In a guided air cylinder two ball bushings sit end to end in each guide bore, and the bore is longer than they are. A filler must keep them from creeping back.
- Bore: 21 mm.
- From the bushing's rear face, z = 0, to the retaining ring: 12.3 mm.
- The bushing's steel shell is solid outside 18 mm; inside that lies a rubber wiper, 0.3 mm below the face.
- The retaining ring supports the filler outside 19.2 mm, except at its gap.
- A 12 mm rod slides through and must never touch it.
- Load: only the small push of bushing friction.
- Number: 6,000 a year.

The load is slight, so this is a light sleeve: 6061-T6 tube, turned, parted off and faced to 12.3 mm. The length is the one size that matters, as it sets the bushings' end play.

An outside of 20.9 mm drops into the bore with 0.1 mm of play. The inside is 16 mm, which leaves 2 mm all round the moving rod and a wall of 2.45 mm. That wall overlaps both the bushing's steel shell and the retaining ring, while the wiper stays untouched below the shell's face. Chamfers of 0.3 mm on the outer edges ease it into the bore. Both ends are alike, so it cannot go in the wrong way round.

The model, in FreeCAD:

```python
"""Spacer."""

import FreeCAD as App
import Part
from FreeCAD import Vector

BREAK = 0.3
BODY_L = 77.5
BUSH_L = 30
BUSH_X = 2.6
SPACER_D, SPACER_BORE, SPACER_L = 20.9, 16, BODY_L - 2 * BUSH_X - 2 * BUSH_L

spacer = Part.makeCylinder(SPACER_D / 2, SPACER_L)
spacer = spacer.makeChamfer(BREAK, [e for e in spacer.Edges if isinstance(e.Curve, Part.Circle)])
spacer = spacer.cut(Part.makeCylinder(SPACER_BORE / 2, SPACER_L + 2, Vector(0, 0, -1)))

result = spacer
Part.show(result)
```
